We need 150 front panels a year for a laboratory plasma cleaner, to carry its door and controls and cover live parts. Positions: (x,z) in mm from the cabinet's middle and the bench.

Welded chamber, 214×113 at (5,158), enters from the front. Its flange bears on the panel: M5 at x −85/5/95, z 74/242; magnet screws at x 50, z 74/242.
Hinges: M4 at x −140, z 80.5/235.5, M3 17.5 above and below. The 2.2 kg door hangs 135 from its pins.
Door switch, 16.2 across: (117,261). Door earth, M4: (−120,106).
Controller body 116×88: (0,337.5).
Flowmeter studs, 11.1: x 104.3/129.7, z 317/384.
Lamp, 8: (−118,351). Potentiometer, 7: (−118,324), tab 7.8 left. Nameplate, M2.5: x −153/−83, z 380.5.
Base, underside z 12: M4 at x ±70/±150, 12 behind the face.
Cover, 353 inside, z≤422.5: M4 at (0,413.5), and sideways 9 behind, z 38/161/284/407.
Earth stud, M4, left: 11 behind, z 266.

The door and the front controls hang on this sheet, so it needs stiff edges and many accurate holes. Laser cutting 1.5 mm DC01 gives the holes in one setting. Folding and powder coating follow. Powder insulates, so a spot 10 mm across is masked at each earth point, for a toothed washer to bite on bare steel: round the earth stud inside the left flange, and round the door earth on the front face.

- **Pan shape:** all four edges turn back 20 mm. They stiffen the face and give the base and cover something to screw to. The corners stay open, which saves welding them.
- **Chamber opening:** 224 × 123 mm leaves 5 mm round the body for its weld bead, so the flange can lie flat on the panel.
- **Hinges:** the open door weighs 22 N at 135 mm. With the hinges 155 mm apart, the upper one is pulled with 22 × 135 / 155 ≈ 19 N. The sheet would hold only two turns of an M4 thread, so hinges, cover and door earth get pressed-in nuts.
- **Controls:** each hole is slightly larger than its device, such as 117 × 89 mm for the controller. A 3 mm hole takes the potentiometer's tab and stops it turning.

CAD program (CadQuery, mm):

```python
"""Front panel. Its inner face lies on z = 0, and y is the height over the bench."""

import cadquery as cq

CLEARANCE = {2.5: 2.9, 3: 3.4, 4: 4.5, 5: 5.5, 6: 6.6}
CLINCH = {3: (4.2, 6.3, 1.5), 4: (5.4, 7.9, 2), 5: (6.4, 8.7, 2)}  # hole, body, height
WIDTH = 356
TOP = 424
SHEET = 1.5  # every bend has an inside radius of one thickness
FOOT_H = 12
BOTTOM = FOOT_H - SHEET
COVER_PLAY = 0.4
COVER_X = WIDTH / 2 - SHEET
INNER_X = COVER_X - COVER_PLAY
PANEL_FLANGE = 20
LIP_SCREW_Z = TOP - 10.5
SIDE_SCREW_Y, SIDE_SCREW_Z = 9, [38 + 123 * k for k in range(4)]
BASE_SCREW_X, BASE_SCREW_IN = (-150, -70, 70, 150), 12
NAMEPLATE_SCREWS = 70
CONTROLS_X, NAMEPLATE_Z, LAMP_Z, POWER_Z = -118, 380.5, 351, 324
POT_TAB = 7.8
LAMP_HOLE = 8.2
POT_HOLE = 7.3
TAB_HOLE = 3
FITTING_HOLE = 11.5
SWITCH_HOLE = 20
STUD_HOLE = 4
AXIS_X, AXIS_Z = 5, 158
ROOM_W = 190
ROOM_H = 89
WALL = 12
BODY_W = ROOM_W + 2 * WALL
BODY_H = ROOM_H + 2 * WALL
FLANGE_SCREW_X, FLANGE_SCREW_Z = (-90, 0, 90), 84
FLANGE_SCREWS = [(x, s * FLANGE_SCREW_Z) for s in (-1, 1) for x in FLANGE_SCREW_X]
SWITCH_AT = (112, 103)
DOOR_W = 263
CATCH_X = 45
CATCHES = [(CATCH_X, s * FLANGE_SCREW_Z) for s in (-1, 1)]
HINGE_PITCH = 155
PIN_OUT = 3.5
PIN_X = AXIS_X - DOOR_W / 2 - PIN_OUT
LEAF_SCREW_X, LEAF_SCREW_PITCH = -10, 35
HINGE_Z = (AXIS_Z - HINGE_PITCH / 2, AXIS_Z + HINGE_PITCH / 2)
PLC_Z = 280
PLC_H = 115
PLC_CUT_W = 117
PLC_CUT_H = 89
METER_X = 117
METER_Z = 302.5
METER_PITCH = 25.4
INLET_H = 14.5
VALVE_H = 81.5
CHANNEL_X = (METER_X - METER_PITCH / 2, METER_X + METER_PITCH / 2)
FRONT_EARTH = (11, 266)
PANEL_EARTH = (-125, -52)  # an end of the door's earth lead, between the hinges, from the chamber's axis


def channel(plane, offset, start, end, height, length, t=SHEET):
    """A sheet from z = 0 to t with two opposite edges folded downward, start and end being its outer faces."""
    tip = t - height
    return (
        cq.Workplane(plane)
        .workplane(offset=offset)
        .moveTo(start, tip)
        .lineTo(start, -t)
        .tangentArcPoint((start + 2 * t, t), relative=False)
        .lineTo(end - 2 * t, t)
        .tangentArcPoint((end, -t), relative=False)
        .lineTo(end, tip)
        .lineTo(end - t, tip)
        .lineTo(end - t, -t)
        .tangentArcPoint((end - 2 * t, 0), relative=False)
        .lineTo(start + 2 * t, 0)
        .tangentArcPoint((start + t, -t), relative=False)
        .lineTo(start + t, tip)
        .close()
        .extrude(length)
    )


def pan(x0, x1, y0, y1, height, t=SHEET):
    """A sheet with all four edges folded, by its outside sizes; the corners are open and relieved."""
    bend = 2 * t
    sides = channel("XZ", bend - y1, x0, x1, height, y1 - y0 - 2 * bend, t)
    ends = channel("YZ", x0 + bend, y0, y1, height, x1 - x0 - 2 * bend, t)
    return sides.union(ends)


def window(x, y, width, height, radius):
    return (
        cq.Workplane("XY", origin=(x, y, 0))
        .rect(width, height)
        .extrude(SHEET)
        .edges("|Z")
        .fillet(radius)
    )


panel = pan(-INNER_X, INNER_X, BOTTOM, TOP - SHEET, PANEL_FLANGE)

panel = panel.cut(window(AXIS_X, AXIS_Z, BODY_W + 10, BODY_H + 10, 5))  # clears the flange's weld
for points, d in (
    (FLANGE_SCREWS, CLEARANCE[5]),
    ([SWITCH_AT], SWITCH_HOLE),
    (CATCHES, CLEARANCE[4]),  # clears the tip of a magnet's screw
    ([PANEL_EARTH], CLINCH[4][0]),
):
    panel = panel.cut(
        cq.Workplane("XY", origin=(AXIS_X, AXIS_Z, 0)).pushPoints(points).circle(d / 2).extrude(SHEET)
    )

panel = panel.cut(window(0, PLC_Z + PLC_H / 2, PLC_CUT_W, PLC_CUT_H, 1))
leaf_x = PIN_X + LEAF_SCREW_X
for points, d in (
    ([(leaf_x, z) for z in HINGE_Z], CLINCH[4][0]),
    ([(leaf_x, z + s * LEAF_SCREW_PITCH / 2) for z in HINGE_Z for s in (-1, 1)], CLINCH[3][0]),
    ([(x, METER_Z + h) for x in CHANNEL_X for h in (INLET_H, VALVE_H)], FITTING_HOLE),
    ([(CONTROLS_X + s * NAMEPLATE_SCREWS / 2, NAMEPLATE_Z) for s in (-1, 1)], CLEARANCE[2.5]),
    ([(CONTROLS_X, LAMP_Z)], LAMP_HOLE),
    ([(CONTROLS_X, POWER_Z)], POT_HOLE),
    ([(CONTROLS_X - POT_TAB, POWER_Z)], TAB_HOLE),
    ([(0, LIP_SCREW_Z)], CLINCH[4][0]),
):
    panel = panel.cut(cq.Workplane("XY").pushPoints(points).circle(d / 2).extrude(SHEET))

side_screws = (
    cq.Workplane("YZ")
    .pushPoints([(z, SHEET - SIDE_SCREW_Y) for z in SIDE_SCREW_Z])
    .circle(CLINCH[4][0] / 2)
    .extrude(WIDTH / 2, both=True)
)
earth_stud = (
    cq.Workplane("YZ", origin=(-INNER_X, FRONT_EARTH[1], SHEET - FRONT_EARTH[0]))
    .circle(STUD_HOLE / 2)
    .extrude(SHEET)
)
base_screws = (
    cq.Workplane("XZ", origin=(0, BOTTOM, SHEET - BASE_SCREW_IN))
    .pushPoints([(x, 0) for x in BASE_SCREW_X])
    .circle(CLEARANCE[4] / 2)
    .extrude(-SHEET)
)

result = panel.cut(side_screws).cut(earth_stud).cut(base_screws)
```
